Closes the open side of a robot's cast shoulder, over plugs and cables that a fitter must be able to reach. 300 a year.

Measure from the joint's axis on the casting's flat rim, with y along the neck.

- Rim outline: a round end of 88 mm radius about the axis, running into a neck 132 mm wide that ends at y = 146.
- M4 threads in the rim at about (±43.5, −69.5), (±81, −14) and (±60, 102).
- Contents: the drive's round end, 144 mm across, stands 16.5 mm above the rim about the axis. A cable clamp 27 mm wide stands 32.5 mm above the rim at y = 39 to 49. Plugs stand 28 mm above it round (±41, −22).
- Outside: at most 45 mm above the rim, and nothing past the rim's outline. Machines and people brush past, so no edges or screw heads that catch.
- Oil mist, swarf dust, knocks; no working load. The joint with the rim gets a bead of sealant.
- The fitter uses a straight key.

A shell with a curved crown and six screw places could be thermoformed, but the screw bosses would then have to be glued in. Moulded in ABS they come with the shell, and ABS takes knocks and paint.

The wall is 2.5 mm. The crown is highest, about 38 mm, over the first part of the neck, which leaves some 2.5 mm above the cable clamp, and it falls toward both ends. The edge stands 1 mm inside the rim's outline, and up to 3 mm at the neck's end, so a small mismatch with the casting doesn't make a lip.

Each screw stands in a notch 8 mm wide, on a 3 mm floor close to the rim, so a short screw does and its head is out of the way. The notches are open to the side and all walls lean by at least 1.5°, so the tool opens straight, without slides. Round the notches, 2 mm of wall closes the inside. The notches' outer edges, the floor's among them, are rounded by 1 mm: sharp ones would catch a sleeve.

The part in build123d (millimetres):

```python
"""Turret cover."""

import math
from bisect import bisect
from types import SimpleNamespace as Sizes
from build123d import *

SHOULDER_Z = 360
UPPER_ARM = 360
FOREARM = 360
TURRET = Sizes(r=88, half=66, waist=0, end=146, blend=40, corner=18, rim=-69, inner=-16, edge=12, wall=7, m=4, full=2.9,
               crown=[(-88, 26), (-45, 32), (0, 37), (70, 37), (110, 32), (146, 25)], screws=[0.14, 0.35, 0.72])
SHOULDER = Sizes(r=89, half=62, waist=82, end=116, blend=30, corner=18, rim=66, inner=8.2, edge=7, wall=7, m=4, full=2.4,
                 crown=[(-89, 18), (-40, 25), (0, 27), (60, 23), (116, 13)], screws=[0.12, 0.42, 0.78])
UPPER = Sizes(r=76, half=60, waist=0, end=132, blend=50, corner=14, rim=60, inner=6.4, edge=12, wall=7, m=4, full=3.2,
              crown=[(-76, 21), (-30, 27), (0, 28), (60, 27), (100, 21), (132, 16)], screws=[0.12, 0.35, 0.58, 0.8])
ELBOW = Sizes(r=74.5, half=42.5, waist=102, end=168, blend=70, corner=14, rim=-58, inner=-19, edge=12, wall=6, m=4, full=2.7,
              crown=[(-74.5, 21), (-40, 31), (0, 36), (35, 31), (68, 23), (108, 25), (135, 20), (168, 10)], screws=[0.1, 0.34, 0.885])
FORE = Sizes(r=55, half=41, waist=0, end=116, blend=60, corner=11, rim=-47, inner=-11, edge=8, wall=6, m=3, full=2.9,
             crown=[(-55, 16), (-20, 21), (10, 21), (50, 17), (90, 16), (116, 13)], screws=[0.13, 0.42, 0.84])
HAND = Sizes(r=56.5, half=46, waist=42, end=62, blend=15, corner=10, rim=48, inner=3.5, edge=2, wall=5.5, m=3, full=2.5,
             crown=[(-56.5, 18), (-20, 21), (10, 22), (40, 21), (62, 18)], screws=[0.15, 0.46, 0.8])
TURRET.hollow = Sizes(r=78, half=46, waist=0, end=139, blend=30, corner=10)
NECK_WALL = 12  # side walls of the necks of three other castings; this cover doesn't use it
for cheek, blend, corner in ((UPPER, 20, 12), (ELBOW, 70, 12), (FORE, 30, 5)):
    cheek.hollow = Sizes(r=cheek.r - cheek.wall, half=cheek.half - NECK_WALL, waist=cheek.waist, end=cheek.end - cheek.wall, blend=blend, corner=corner)
COVER_WALL, COVER_INSET, COVER_SEAT, COVER_BOSS, COVER_DRAFT, COVER_ROUND = 2.5, 1, 3, 2, 1.5, 1
CLEAR = {2.5: 2.9, 3: 3.4, 4: 4.5, 5: 5.5, 6: 6.6}
COUNTERBORE = {3: 6.5, 4: 8, 5: 10, 6: 12}
UP = (Align.CENTER, Align.CENTER, Align.MIN)


def disc(d, z0, z1, at=Plane.XY, places=((0, 0),), mode=Mode.ADD):
    with Locations(at), Locations([(x, y, min(z0, z1)) for x, y in places]):
        Cylinder(d / 2, abs(z1 - z0), align=UP, mode=mode)


def bore(d, z0, z1, at=Plane.XY, places=((0, 0),)):
    disc(d, z0, z1, at, places, Mode.SUBTRACT)


def around(d, angles):
    return [(d / 2 * math.cos(math.radians(a)), d / 2 * math.sin(math.radians(a))) for a in angles]


def between(table, s):
    """A smooth curve through a table of (place, value)."""
    k = min(max(bisect([t[0] for t in table], s) - 1, 0), len(table) - 2)
    slope = lambda i: (table[min(i + 1, len(table) - 1)][1] - table[max(i - 1, 0)][1]) / (table[min(i + 1, len(table) - 1)][0] - table[max(i - 1, 0)][0])
    (s0, a), (s1, b) = table[k], table[k + 1]
    t, h = (s - s0) / (s1 - s0), s1 - s0
    return (1 + 2 * t) * (1 - t) ** 2 * a + t * (1 - t) ** 2 * h * slope(k) + t * t * (3 - 2 * t) * b + t * t * (t - 1) * h * slope(k + 1)


def cheek_plane(c, z, toward):
    """The cover's seat: z points out of the link, y along the neck."""
    out = Vector(0, math.copysign(1, c.rim), 0)
    return Plane((0, c.rim, z), Vector(0, 0, toward).cross(out), out)


TURRET.at, UPPER.at, FORE.at = (cheek_plane(c, z, -1) for c, z in ((TURRET, SHOULDER_Z), (UPPER, UPPER_ARM), (FORE, FOREARM)))
SHOULDER.at, ELBOW.at, HAND.at = (cheek_plane(c, 0, 1) for c in (SHOULDER, ELBOW, HAND))


def cheek_face(c, inset=0):
    """A cheek's outline. Its end is bowed, so that the pattern draws."""
    if c.waist:
        turn = math.atan2(c.waist, c.half) - math.acos(c.r / math.hypot(c.half, c.waist))
        side = [(c.r * math.cos(turn), c.r * math.sin(turn)), (c.half, c.waist), (c.half, c.end - 2)]
    else:
        side = [(c.half, math.sqrt(c.r ** 2 - c.half ** 2)), (c.half, c.end - 2)]
    other = [(-x, y) for x, y in side]
    with BuildSketch() as s:
        with BuildLine():
            ThreePointArc(other[0], (0, -c.r), side[0])
            Polyline(side)
            ThreePointArc(side[-1], (0, c.end), other[-1])
            Polyline(other)
        make_face()
        for k, radius in ((-1, c.corner), (-2, c.blend)):
            fillet([s.vertices().sort_by_distance((*p[k], 0))[0] for p in (side, other)], radius)
        if inset:
            offset(amount=-inset)
    face = s.face()
    return face if face.normal_at().Z > 0 else -face


def half_outline(c, inset):
    """Points along one side of a cheek, from its round tip to the middle of its end."""
    wire = cheek_face(c, inset).outer_wire()
    points = [p for p in wire.positions([k / 2000 for k in range(2000)]) if p.X >= 0]
    return sorted(points, key=lambda p: math.atan2(p.Y, p.X))


def cover_screws(c):
    if not hasattr(c, "holes"):
        side = half_outline(c, c.m + 2)
        c.holes = [(way * round(p.X * 2) / 2, round(p.Y * 2) / 2) for p in (side[int(f * len(side))] for f in c.screws) for way in (1, -1)]
    return c.holes


def dome(c, wall=0):
    """A cover's outer body, or with a wall the room under it."""
    inset = COVER_INSET + wall
    side = [p for p in half_outline(c, inset) if p.X > c.r / 9 and p.Y < c.end - inset - 2]
    tip, end = -c.r + inset, side[-1].Y + 0.3
    fall = lambda d, reach: (1 - max(1 - d / reach, 0) ** c.full) ** (1 / c.full)
    fine = [(p.X, p.Y, (between(c.crown, p.Y) - wall) * fall(p.Y - tip, 0.8 * c.r) * fall(end - p.Y, c.corner * 1.5)) for p in side]
    run = [0]
    for a, b in zip(fine, fine[1:]):
        run.append(run[-1] + math.dist(a, b))
    sections, lean = [], 2 * math.tan(math.radians(COVER_DRAFT))
    for k in range(45):
        half, s, high = fine[min(bisect(run, run[-1] * k / 44) - 1, len(fine) - 1)]
        drawn = lambda x, z: (x * (half - lean * z), s + lean * z * (1 - 2 * (s - tip) / (end - tip)), z)
        arch = [drawn(math.copysign(abs(x) ** (2 / c.full), x), high * abs(y) ** (2 / c.full)) for x, y in around(2, (4, 14, 30, 50, 72, 84, 90, 96, 108, 130, 150, 166, 176))]
        foot = [drawn(x, -bool(wall)) for x in (1, -1)]
        sections.append(Wire([Edge.make_spline([foot[0], *arch, foot[1]], parameters=[0, 0.8, 1.7, 2.8, 4.1, 5.8, 7.1, 8.2, 9.3, 10.6, 12.3, 13.6, 14.7, 15.6, 16.4]), Edge.make_line(*foot[::-1])]))
    return Solid.make_loft(sections)


def cover_outside(c):
    """The dome; each screw stands in a notch that is open to the side and has rounded edges."""
    edge = cheek_face(c).outer_wire()
    with BuildPart() as p:
        add(dome(c))
        for hole in cover_screws(c):
            out = edge.closest_points(Vector(hole))[0]
            with BuildSketch(Plane.XY.offset(COVER_SEAT)):
                SlotCenterPoint(((hole[0] + out.X) / 2, (hole[1] + out.Y) / 2), hole, COUNTERBORE[c.m])
            extrude(amount=40, taper=-COVER_DRAFT, mode=Mode.SUBTRACT)
        mouths = p.faces().sort_by(SortBy.AREA)[-1].inner_wires()  # the notches are the holes in the dome's face
        fillet([e for mouth in mouths for e in mouth.edges()], COVER_ROUND)
    return p.part


def cover_room(c):
    r = COUNTERBORE[c.m] / 2 + COVER_BOSS
    with BuildPart() as p:
        add(dome(c, COVER_WALL))
        with Locations([(x, y, -2) for x, y in cover_screws(c)]):
            Cone(r, r + 45 * math.tan(math.radians(COVER_DRAFT)), 45, align=UP, mode=Mode.SUBTRACT)
    return p.part


c = TURRET

with BuildPart() as p:
    add(cover_outside(c))
    add(cover_room(c), mode=Mode.SUBTRACT)
    bore(CLEAR[c.m], -1, COVER_SEAT + 1, places=cover_screws(c))

result = p.part
```
